- Seat and orifice of a normally shut nitrogen control valve.
- Datum: underside of the jet where it meets its nickel seal; heights run up the valve axis.
- Below: seal ring 2.5 x 6.5, whose other sealing edge is 4.2 across; land 0.3 wide. The outlet is 2.5 across on the axis. Inlet gas rises round the seal, 5.6 off the axis.
- Around: sleeve bore 16.
- Above: shims 14.2 x 15.8 and spring rims, a stack 4.1 high that ends on a sleeve shoulder at 10.6. They clamp the jet with about 3.7 kN.
- A flat rubber tip, 3.5 across, shuts on the seat with 1.4 N. The steel lip that holds it, 2.7 inside and 4.2 outside, then reaches 0.38 below the seat's plane. Its preload depends on the seat's height relative to the rims.
- Must pass 3 standard l/min with 0.5 bar at the inlet and vacuum at the outlet. Lift is 0.3 at most.
- Bears 34.5 bar. 3,000 a year.

Flow settles the orifice. At 0.5 bar into vacuum a 1.2 hole passes about 5 l/min, and at 0.3 lift the opening round it has nearly the same area as the hole. One after the other they pass about 4. A 2.5 drilling from below leaves only about 2.8 of the narrow bore.

The seat is a ring from 1.2 to 1.8 across. On its 1.4 mm², 1.4 N gives 1 MPa, enough to bed rubber. Seat and outer rim both end 6.5 up, with a dish 1.5 deep between them, so they are lapped together in one plane. That keeps the spring preload from depending on a depth measurement.

Four 2.0 holes on a 5.2 radius bring gas up into the dish, with 11 times the orifice's area. The body is 15.96 across, a sliding fit in the sleeve. Below it a foot 4.8 across and 0.6 high forms the sealing edge and leaves room for gas.

It is turned from cold-drawn 316L bar of 95 HRB, which suits the gas and is harder than the nickel. Annealed bar won't do: the clamping force puts 280 MPa on the foot's 13.2 mm², and it yields at about 200.

CAD program (OpenSCAD, mm):

```openscad
// Jet. Seat and rim are lapped in one plane.

$fn = 96;
eps = 0.01;

PORT_RING = [2.5, 6.5];
LAND = 0.3;
JET_D = 16;
JET_H = 6.5;
JET_FOOT = 0.6;
SLIP = 0.04;
ORIFICE = 1.2;
ORIFICE_L = 3;
SEAT_D = 1.8;
DISH_D = 14.4;
DISH_H = 1.5;
JET_HOLE = 2;
JET_HOLE_R = 5.2;
JET_FOOT_D = (PORT_RING[0] + PORT_RING[1]) / 2 + LAND;

// Revolves (radius, z) points about z.
module spin(profile) {
    rotate_extrude() polygon(profile);
}

module ring(inside, outside) {
    difference() {
        circle(d = outside);
        circle(d = inside);
    }
}

// A blind hole down from z = 0, with the drill's point.
module drilled(d, depth) {
    spin([[0, eps], [0, -depth - d / 2 * tan(20)], [d / 2, -depth], [d / 2, eps]]);
}

r = (JET_D - SLIP) / 2;
foot = JET_FOOT_D / 2;

difference() {
    spin([
        [ORIFICE / 2, 0], [foot, 0], [foot, JET_FOOT],
        [r, JET_FOOT], [r, JET_H], [ORIFICE / 2, JET_H]
    ]);

    translate([0, 0, JET_H - DISH_H])
        linear_extrude(DISH_H + eps) ring(SEAT_D, DISH_D);

    mirror([0, 0, 1]) drilled(PORT_RING[0], JET_H - ORIFICE_L);

    for (a = [0 : 90 : 270])
        rotate([0, 0, a])
            translate([JET_HOLE_R, 0, -eps])
                cylinder(d = JET_HOLE, h = JET_H + 2 * eps);
}
```
